- Closes the open end of a jack's guide tube, steadies the sliding ram and keeps dirt out.
- The tube is 64 mm in bore and 76 mm outside. Datum: its end face.
- The ram is 49.9 mm in diameter, steel, greased, and moves at 7 mm/s. Its outer end carries an eye 60 mm wide, which stands 12 mm from the tube's end when the jack is fully in.
- It is also the jack's upper hard stop. A 63.4 mm bronze nut on the ram comes up against it, and must be stopped 45 mm inside the tube's end. The limit switch normally acts first; if it fails, the nut pushes with up to 30 kN.
- It must come out for service without disturbing the tube.
- Six a year.

One piece has to be bearing, wiper and stop, so I turn it from phosphor bronze, which runs well on a greased steel ram. The bore is 50 mm, 0.1 over the ram, and 53 mm long, a little more than the ram's diameter, so the ram can't cock in it.

A plain bore wouldn't wipe: it leaves 0.05 mm all round the ram and its mouth is chamfered, so fine dirt would get in with the grease. So the bore has a groove 4 mm wide and 58 mm in diameter, midway in the head, for a greased felt ring 4 mm thick, 58 mm outside and 49 mm in bore. That is 0.9 mm under the ram, so the felt rubs on it all round.

The body is 63.7 mm and reaches 45 mm into the tube, where its end face meets the nut. An 8 mm head, 74 mm across, sits on the tube's end and sets that depth.

The stop load tries to push the gland out, so the screws go in crosswise: four M8 through the tube's wall into threads 15 mm below its end. The bronze is 6.85 mm thick there, and the screws must stop short of the ram, so I count on 5.85 mm. At 30 kN they press on it with 30,000 / (4 x 8 x 5.85) = 160 MPa, acceptable for a stop that is hit only when a switch fails. Before the screws come out, run the jack out until there are at least 53 mm between the tube and the ram's eye, then prop the jack's load, because the gland steadies the ram under it. With the four screws out, the gland slides out of the tube along the ram. It can't pass the eye: to take it off the ram, as for a new felt, take the eye off, with the load still propped.

The part in CadQuery (millimetres):

```python
"""Gland. z = 0 is its inner end, where the nut stops; the tube's end face lies at z = 45, and +z points out of the tube."""

import cadquery as cq

RAM_D = 50
GUIDE_D = 76
GUIDE_BORE = 64
GLAND_L = 45
GLAND_SCREW_IN = 15
FELT_D = 58
FELT_W = 4
HEAD_L = 8
LEAD = 0.5

head = (
    cq.Workplane("XY", origin=(0, 0, GLAND_L))
    .circle((GUIDE_D - 2) / 2)
    .extrude(HEAD_L)
    .edges("%CIRCLE")
    .chamfer(LEAD)
)
bore = cq.Workplane("XY").circle(RAM_D / 2).extrude(GLAND_L + HEAD_L)

gland = (
    cq.Workplane("XY")
    .circle((GUIDE_BORE - 0.3) / 2)
    .extrude(GLAND_L)
    .faces("<Z")
    .edges()
    .chamfer(LEAD)
    .union(head)
    .cut(bore)
    .edges(cq.selectors.RadiusNthSelector(0))
    .chamfer(LEAD)
)

for plane in ("YZ", "XZ"):
    gland = gland.cut(
        cq.Workplane(plane, origin=(0, 0, GLAND_L - GLAND_SCREW_IN)).circle(8 / 2).extrude(GUIDE_D, both=True)
    )

# groove for the felt ring that wipes the ram, midway in the head
groove = cq.Workplane("XY", origin=(0, 0, GLAND_L + (HEAD_L - FELT_W) / 2)).circle(FELT_D / 2).extrude(FELT_W)
gland = gland.cut(groove)

result = gland
```
